A conveyor chain beside a hot bath slides on its link plates, 30 mm wide overall with 16 mm clear between them, along a steel track 60 mm wide and 3,894 mm long. Two of these parts, end to end, line each track so that steel never rubs on steel. Loaded racks bear on the chain with 324 N over each 210 mm shoe; the chain always runs the same way, wet, at up to 2 m/min. The track goes from 20 to 65 °C. It can be drilled and tapped anywhere, and 24 pieces are wanted a year.

Polyethylene slides well when wet and costs little, but it grows: 1.93 m × 45 K × 0.15 mm per m and K is 13 mm. The whole shape follows from that.

Each strip is 1,931 x 30 x 6 mm, which leaves 16 mm between the two on a track. One round countersunk hole fixes the end that the chain meets first, so its drag pulls the strip straight and cannot buckle it. The other three screws sit in slots that allow 16 mm each way. These three are backed off a quarter turn once their heads touch, and held by thread locker: drawn tight, they would clamp the strip, and it would bow up between them as it warms.

The countersinks are 12 mm wide, so the heads of the M4 screws lie 1.5 mm below the surface, and the chain's link plates pass on both sides of them. The strip is sawn from HDPE, and its hole, slots and countersinks are routed.

The part in FreeCAD (millimetres):

```python
"""Wash track strip."""

import FreeCAD as App
import Part
from FreeCAD import Vector

CLEAR = {3: 3.4, 4: 4.5, 5: 5.5, 6: 6.6, 8: 9, 10: 11, 12: 13.5, 16: 17.5}
BATH_PITCH = 50.8
STATION = 8 * BATH_PITCH  # one push of the shuttle; a rack hangs at every second station

WASH_SPAN = 9 * STATION
STRIP_W = 30
STRIP_T = 6
STRIP_SINK = 12
STRIP_SCREWS = (4, 30)
STRIP_GAP, STRIP_SLOT = 16, (32, 5)  # a strip grows 15 in 50 K
TRACK_OUT = 118


def spread(length, count, edge=60):
    """Evenly spaced places along a length, about its middle."""
    return [(length - 2 * edge) * (k / (count - 1) - 0.5) for k in range(count)]


def slot(x, pitch, width, depth):
    """Slot along x, from z = 0 down; pitch is between the centres of its ends."""
    x0, x1, r = x - pitch / 2, x + pitch / 2, width / 2
    outline = Part.Wire([
        Part.LineSegment(Vector(x0, -r, 0), Vector(x1, -r, 0)).toShape(),
        Part.Arc(Vector(x1, -r, 0), Vector(x1 + r, 0, 0), Vector(x1, r, 0)).toShape(),
        Part.LineSegment(Vector(x1, r, 0), Vector(x0, r, 0)).toShape(),
        Part.Arc(Vector(x0, r, 0), Vector(x0 - r, 0, 0), Vector(x0, -r, 0)).toShape(),
    ])
    return Part.Face(outline).extrude(Vector(0, 0, -depth))


run = WASH_SPAN + 2 * TRACK_OUT

length = run / 2 - STRIP_GAP
first, *others = spread(length, *STRIP_SCREWS)

part = Part.makeBox(length, STRIP_W, STRIP_T, Vector(-length / 2, -STRIP_W / 2, -STRIP_T))
for x in others:
    part = part.cut(slot(x, *STRIP_SLOT, STRIP_T))

# top edges of the slots
rims = [
    e for e in part.Edges
    if e.CenterOfMass.z > -0.01
    and abs(e.CenterOfMass.x) < length / 2 - 1
    and abs(e.CenterOfMass.y) < STRIP_W / 2 - 1
]
part = part.makeChamfer((STRIP_SINK - STRIP_SLOT[1]) / 2, rims)

# countersunk hole, 90 degrees
sink = STRIP_SINK / 2
part = part.cut(Part.makeCylinder(CLEAR[4] / 2, STRIP_T + 2, Vector(first, 0, -STRIP_T - 1)))
part = part.cut(Part.makeCone(0, sink, sink, Vector(first, 0, -sink)))

result = part
Part.show(result)
```
